In a demolition grapple the wider jaw hangs on one 40 mm pin and takes its cylinder on another, and one design has to serve both places, twenty a year. The jaw's two 20 mm side plates measure 370 mm over their outer faces; at the pivot a hub 329 mm wide turns between them through 42 degrees on two bronze bushes, each reaching 44 mm in from the hub's end, with a grease space between, while at the other place a 70 mm wide cylinder eye, with a grease nipple of its own, sits in the middle between fixed tubes; it pulls with up to 77 kN to close the jaws and pushes with up to 126 kN to open them. One end is closed by a cap with two M10 bolts 20 mm apart, grease comes from an M10 nipple at the other, and grit is everywhere.

The cylinder's push decides the strength, when the jaws are forced open against rubble. Each side takes 63 kN at about 30 mm: 63,000 × 30 / 6,250 mm³ = 302 MPa. Alloy steel 42CrMo4 carries that, and it can be hardened against grit and the bushes.

The pin is turned, drilled, hardened and ground to 39.92 mm, so it slides in by hand. It is 370 mm long under a head of 56 × 8 mm. The far end tapers over 4 mm to find the next bore, and has two M10 threads 20 mm deep for the cap.

Grease enters through the head and leaves by a 6 mm cross hole 90 mm below it. Plate, play and bush end at 64.5 mm, so the hole opens into the space between the bushes and feeds both. The bore stops soon after, well short of the middle, where the cylinder bends the pin.

CAD program (build123d, mm):

```python
"""Rear jaw pin."""

import functools
import math
from collections import namedtuple
from build123d import *

Lobe = namedtuple("Lobe", "x y r")  # an outline wraps round this circle


def polar(length, angle, start=(0, 0)):
    return (start[0] + length * math.cos(math.radians(angle)), start[1] + length * math.sin(math.radians(angle)))


def heading(a, b):
    return math.degrees(math.atan2(b[1] - a[1], b[0] - a[0]))


def bolt_circle(d, count, first=0, centre=(0, 0)):
    return [polar(d / 2, first + 360 * k / count, centre) for k in range(count)]


ALLOY = "alloy steel 42CrMo4"
PITCH = {3: 0.5, 4: 0.7, 5: 0.8, 6: 1, 8: 1.25, 10: 1.5, 12: 1.75, 16: 2, 20: 2.5, 24: 3}
PIN_PLAY = 0.08
PIN_HEAD = 8
CAP_BOLTS = {40: 20, 50: 24, 60: 30}
GREASE_HOLE = 6
GREASE_DEPTH = 90
REAR_FORK = 165
TINE_T = 20


def contour(points, plane=Plane.XY):
    """A face through sharp corners (x, y), filleted corners (x, y, r) and lobes."""
    if sum(a[0] * b[1] - a[1] * b[0] for a, b in zip(points, points[1:] + points[:1])) < 0:
        points = points[::-1]
    sides = []
    for a, b in zip(points, points[1:] + points[:1]):
        ra, rb = (p.r if isinstance(p, Lobe) else 0 for p in (a, b))
        way = heading(a, b) + math.degrees(math.asin((ra - rb) / math.dist(a[:2], b[:2])))
        sides.append((polar(ra, way - 90, a), polar(rb, way - 90, b), way))
    bends = []
    for p, (_, arrive, before), (leave, _, after) in zip(points, sides[-1:] + sides, sides):
        turn = (after - before + 180) % 360 - 180
        if isinstance(p, Lobe):
            bends.append((arrive, polar(p.r, before - 90 + turn % 360 / 2, p), leave))
        elif len(p) > 2 and p[2]:
            back, hand = p[2] * math.tan(math.radians(abs(turn) / 2)), math.copysign(90, turn)
            start = polar(-back, before, p)
            centre = polar(p[2], before + hand, start)
            bends.append((start, polar(p[2], before - hand + turn / 2, centre), polar(back, after, p)))
        else:
            bends.append((p[:2],))
    with BuildSketch() as sketch:
        with BuildLine():
            for this, following in zip(bends, bends[1:] + bends[:1]):
                if len(this) == 3:
                    ThreePointArc(*this)
                Line(this[-1], following[0])
        make_face()
    return plane * sketch.face()


def studs(spots, d, low, high, plane=Plane.XY, mode=Mode.ADD):
    """Round bosses from low to high above a plane."""
    with Locations(*(plane.location * Pos(x, y, (low + high) / 2) for x, y in spots)):
        Cylinder(d / 2, high - low, mode=mode)


def holes(spots, d, low=-100, high=100, plane=Plane.XY):
    studs(spots, d, low, high, plane, Mode.SUBTRACT)


def turn(profile, plane=Plane.XY, mode=Mode.ADD):
    """Revolves a profile of (radius, height) about a plane's normal."""
    section = plane.location * contour(profile, Plane.XZ)
    revolve(section, Axis(plane.origin, plane.z_dir), mode=mode)


def tapped(spots, d, depth, plane):
    """Blind threads down from a plane, drilled three pitches deeper."""
    core, floor = (d - PITCH[d]) / 2, depth + 3 * PITCH[d]
    point = floor + core * math.tan(math.radians(31))
    for x, y in spots:
        profile = [(0, 0), (d / 2, 0), (d / 2, -depth), (core, -depth), (core, -floor), (0, -point)]
        turn(profile, Plane(plane.location * Pos(x, y)), Mode.SUBTRACT)


PIECES = {}
CENTRE = [(0, 0)]


def listed(entry):
    def enter(function):
        make, folder = functools.cache(function), function.__name__.removeprefix("make_")
        make.title = " ".join(w.capitalize() if not k or w[1:2].isdigit() else w for k, w in enumerate(folder.split("_")))
        PIECES[make.title] = entry if "bought" in entry else {"folder": folder, **entry}
        return make
    return enter


def made(material, finish, **more):
    return listed({"material": material, "finish": finish, **more})


def pivot_pin(d, grip, feeds):
    r = (d - PIN_PLAY) / 2
    with BuildPart() as p:
        turn([(0, -grip), (r - 1.5, -grip), (r, 4 - grip), (r, 0), (d / 2 + 8, 0), (d / 2 + 8, PIN_HEAD - 1), (d / 2 + 7, PIN_HEAD), (0, PIN_HEAD)])
        tapped(bolt_circle(CAP_BOLTS[d], 2), 10, 20, Plane.XY.offset(-grip).reverse())
        if feeds:  # greaseway
            tapped(CENTRE, 10, 10, Plane.XY.offset(PIN_HEAD))
            turn([(0, 0), (4.25, 0), (4.25, -GREASE_DEPTH - 4), (0, -GREASE_DEPTH - 6.55)], mode=Mode.SUBTRACT)
            holes([(0, -feed) for feed in feeds], GREASE_HOLE, 0, d, Plane.XZ)
    return p.part


Pin = namedtuple("Pin", "d grip feeds", defaults=[(GREASE_DEPTH,)])  # feeds: how far under the head grease comes out
REAR_JAW_PIN = Pin(40, 2 * (REAR_FORK + TINE_T))


@made(ALLOY, "blackened steel")
def make_rear_jaw_pin():
    return pivot_pin(*REAR_JAW_PIN)


result = make_rear_jaw_pin()
```
